Cover the front brush of a panel-washing robot so that spray stays down; the 11 kg head is also lifted by this cover. Sizes are from the middle of the brush axis: x forward, y up, z along.

Bristles sweep a 65 mm radius. A 60 mm round motor lies at x = 27, y = 101, from z = 507 to 684. A 20 mm spray pipe runs at x = 84, y = 59. The end plates' outer faces are at z = ±687 and will follow your section. Behind, a beam's face stands at x = -92.5, y = 30 to 90, with M4 threads at y = 40 and 80, z = ±432 and ±637. Brackets (M6, y = 42 and 78, z = ±238.5 and ±274.5), a handle (M5, y = 60, z = ±70) and 16 mm sleeves (y = 60, z = ±150) also pass through to it.

A rubber skirt hangs in front on four M4 screws, z = ±217 and ±651. Stay below y = 150. 200 a year, no moulds.

With no moulds, one folded sheet is the natural answer. I use 1.5 mm 5052, 1,374 mm long and bent six times; it weighs about 2.2 kg, or 2.7 kg with the three pockets under it.

The motor's top is at y = 131, so the middle rises to a crown at 146, and the shoulders beside it stay at 127. The crown's steps also stiffen the long sheet. The rear wall is upright and lies flat on the beam. The front wall flares by about 12 degrees and passes some 15 mm outside the spray pipe.

Three slots, 210 x 48 mm, let hands lift the head. The crown's underside is 79 mm above the bristles, which leaves room for a pocket under each slot. At 390 mm spacing the last slot ends at z = 495, 12 mm before the motor.

Slots left open to the brush let spray rise through them, and a hand put in while the brush turns reaches the bristles. So each slot has a closed pocket under it, 214 x 80 mm inside and 30 mm deep, folded from the same sheet with its corners welded. Fingers hook 16 mm under the crown's long edges, and the pocket's floor stays 48 mm above the bristles. The pocket is 4 mm longer than the slot, which keeps its end walls out of the opening; the last one ends 8.5 mm before the motor.

Ten 3.2 mm sealed blind rivets and a bed of sealant hold each pocket to the crown's underside. Four 4 mm holes in the floor's corners drain it whichever way the panel slopes, and are too small for a finger. The three pockets add about 0.5 kg, which brings the head to 11.5 kg.

Five 4.5 mm holes at each end take the end plates' screws. The rear wall is cut for beam, brackets, handle and sleeves, and the front has four 5.4 mm holes for the skirt's clinch nuts. Hood and pockets are powder-coated apart, and then riveted and sealed.

The part in CadQuery (millimetres):

```python
"""Front hood."""

import cadquery as cq

BOTH = (-1, 1)
HOOD_T = 1.5
PLATE_T = 3
LUG_T = 5
CLEAR = {3: 3.4, 4: 4.5, 5: 5.5, 6: 6.6, 8: 8.5, 10: 10.5, 12: 13}
CLINCH = {4: (5.4, 7.9, 2), 5: (6.4, 8.7, 2)}  # self-clinching nuts: the hole, the body and its height
INNER_Z = 241
GAP_Z = INNER_Z + PLATE_T
PIVOT_GAP = 10
LUG_Z = GAP_Z + PIVOT_GAP + LUG_T / 2
HOOD_END, HOOD_R, SHOULDER_R = 687, 3, 8
HOOD_BENDS = [SHOULDER_R, SHOULDER_R, HOOD_R, HOOD_R, SHOULDER_R, SHOULDER_R]
HOOD_IN, HOOD_LOW, SHOULDER_Y, CROWN_Y, CROWN_X, CROWN_W, RISER = -94, 30, 127, 146, 5, 126, 6
EAVE, HEM = (96, SHOULDER_Y), (119, 23)
HOOD = [(HOOD_IN, HOOD_LOW), (HOOD_IN, SHOULDER_Y), (CROWN_X - CROWN_W / 2 - RISER, SHOULDER_Y), (CROWN_X - CROWN_W / 2, CROWN_Y),
        (CROWN_X + CROWN_W / 2, CROWN_Y), (CROWN_X + CROWN_W / 2 + RISER, SHOULDER_Y), EAVE, HEM]
FALL = (cq.Vector(HEM) - cq.Vector(EAVE)).normalized()  # down the outer wall
FACING = cq.Vector(0, 0, 1).cross(FALL)  # out of it
SLOT_L, SLOT_W, SLOT_PITCH = 210, 48, 390
POCKET_L, POCKET_W, POCKET_DEPTH, POCKET_RIM = 214, 80, 30, 14  # the room under each slot, and the flange round it
RIVET_HOLE, RIVET_PITCH, DRAIN_D = 3.3, 66, 4
RIVET_OUT = HOOD_T + POCKET_RIM / 2  # from the room's sides to the middle of the flange
POCKET_RIVETS = [(s * (POCKET_W / 2 + RIVET_OUT), (k - 1.5) * RIVET_PITCH) for s in BOTH for k in range(4)]
POCKET_RIVETS += [(0, s * (POCKET_L / 2 + RIVET_OUT)) for s in BOTH]
POCKET_DRAINS = [(s * (POCKET_W / 2 - 8), k * (POCKET_L / 2 - 8)) for s in BOTH for k in BOTH]
END_SCREW_Z = HOOD_END - 10
CROWN_SCREW, EAVE_SCREWS, WALL_SCREW_Y = 47, (16, 95), 103
SPINE_H = 60
SPINE_Y = HOOD_LOW + SPINE_H / 2
SPINE_SCREWS = [(SPINE_Y + k * 20, s * z) for z in (432, 637) for s in BOTH for k in BOTH]
FOOT_PITCH = 36
FOOT_BOLTS = [(SPINE_Y + k * FOOT_PITCH / 2, s * LUG_Z + j * FOOT_PITCH / 2) for s in BOTH for j in BOTH for k in BOTH]
GROMMET_Z = 150
GROMMET_D = 16
HANDLE_FEET = 140
SKIRT_PITCH = 434
SKIRT_FALL = 94
SKIRT_SCREWS = [(k - 1.5) * SKIRT_PITCH for k in range(4)]

# planes on the hood's skin that face into the sheet; their second coordinate is z
CROWN = cq.Plane.named("XZ", origin=(CROWN_X, CROWN_Y, 0))
OUTER_WALL = cq.Plane(origin=(*EAVE, 0), xDir=FALL, normal=-FACING)
INNER_WALL = cq.Plane.named("YZ", origin=(HOOD_IN, 0, 0))


def beside(points, d):
    """The line that runs d to the right of an open line of points."""
    points = [cq.Vector(p) for p in points]
    ways = [(b - a).normalized().cross(cq.Vector(0, 0, 1)) for a, b in zip(points, points[1:])]
    moved = [p + (a + b) * (d / (1 + a.dot(b))) for p, a, b in zip(points, ways[:1] + ways, ways + ways[-1:])]
    return [(p.x, p.y) for p in moved]


def rounded(points, radii):
    """A polygon with a radius at each corner."""
    shape = cq.Sketch().polygon([*points, points[0]])
    for point, r in zip(points, radii):
        if r:
            shape = shape.reset().vertices(cq.selectors.NearestToPointSelector((*point, 0))).fillet(r)
    return shape.reset()


def bend_radii(points, t, radii, depth=0.0):
    """The radii at this depth under the skin of a folded sheet; radii has the inside radius of each bend."""
    points = [cq.Vector(p) for p in points]
    turns = [(b - a).cross(c - b).z < 0 for a, b, c in zip(points, points[1:], points[2:])]
    return [inside + (t - depth if right else depth) for inside, right in zip(radii, turns)]


def folded(points, t, radii):
    """The section of a folded sheet that lies to the right of the points."""
    skin, back = ([0, *bend_radii(points, t, radii, depth), 0] for depth in (0, t))
    return rounded([*points, *beside(points, t)[::-1]], skin + back[::-1])


def bores(plane, points, d, depth=HOOD_T):
    return cq.Workplane(plane).pushPoints(points).circle(d / 2).extrude(depth)


HANDLE_SCREWS, GROMMETS = ([(SPINE_Y, s * z) for s in BOTH] for z in (HANDLE_FEET / 2, GROMMET_Z))
INTO_SPINE = {4: SPINE_SCREWS, 5: HANDLE_SCREWS, 6: FOOT_BOLTS}
POCKET_Z = [k * SLOT_PITCH for k in (-1, 0, 1)]


def hood():
    body = (
        cq.Workplane("XY", origin=(0, 0, -HOOD_END))
        .placeSketch(folded(HOOD, HOOD_T, HOOD_BENDS))
        .extrude(2 * HOOD_END)
    )
    openings = cq.Workplane(CROWN).pushPoints([(0, z) for z in POCKET_Z]).slot2D(SLOT_L, SLOT_W, 90).extrude(HOOD_T)
    body = body.cut(openings)

    # where the hood is screwed to the end plates
    ends = [s * END_SCREW_Z for s in BOTH]
    body = body.cut(bores(CROWN, [(s * CROWN_SCREW, z) for s in BOTH for z in ends], CLEAR[4]))
    body = body.cut(bores(OUTER_WALL, [(f, z) for f in EAVE_SCREWS for z in ends], CLEAR[4]))
    body = body.cut(bores(INNER_WALL, [(WALL_SCREW_Y, z) for z in ends], CLEAR[4]))

    for size, screws in INTO_SPINE.items():
        body = body.cut(bores(INNER_WALL, screws, CLEAR[size]))
    return body.cut(bores(INNER_WALL, GROMMETS, GROMMET_D))


def hung(width, height, length):
    """A box that hangs from y = 0."""
    return cq.Workplane("XY").box(width, height, length).translate((0, -height / 2, 0))


def tub(grow):
    """The pocket's room, or its outside when grown by the sheet's thickness, hung from y = 0."""
    return (
        hung(POCKET_W + 2 * grow, POCKET_DEPTH + grow, POCKET_L + 2 * grow)
        .faces("<Y").edges().fillet(HOOD_R + grow)
    )


def slot_pocket():
    """Keeps spray in and hands off the brush. Sealant fills the bends at its rim, which are drawn square."""
    pocket = tub(HOOD_T)
    for across, along in ((POCKET_RIM, 0), (0, POCKET_RIM)):
        pocket = pocket.union(hung(POCKET_W + 2 * (HOOD_T + across), HOOD_T, POCKET_L + 2 * (HOOD_T + along)))
    drains = bores(cq.Plane.named("XZ", origin=(0, -POCKET_DEPTH, 0)), POCKET_DRAINS, DRAIN_D)
    return pocket.cut(tub(0)).cut(drains)


POCKET = slot_pocket()

shell = hood().cut(bores(OUTER_WALL, [(SKIRT_FALL, z) for z in SKIRT_SCREWS], CLINCH[4][0]))
for z in POCKET_Z:
    shell = shell.union(POCKET.translate((CROWN_X, CROWN_Y - HOOD_T, z)))
for z in POCKET_Z:  # the rivets go through the crown and the pocket's flange
    shell = shell.cut(bores(CROWN, [(x, z + along) for x, along in POCKET_RIVETS], RIVET_HOLE, 2 * HOOD_T))

result = shell
```
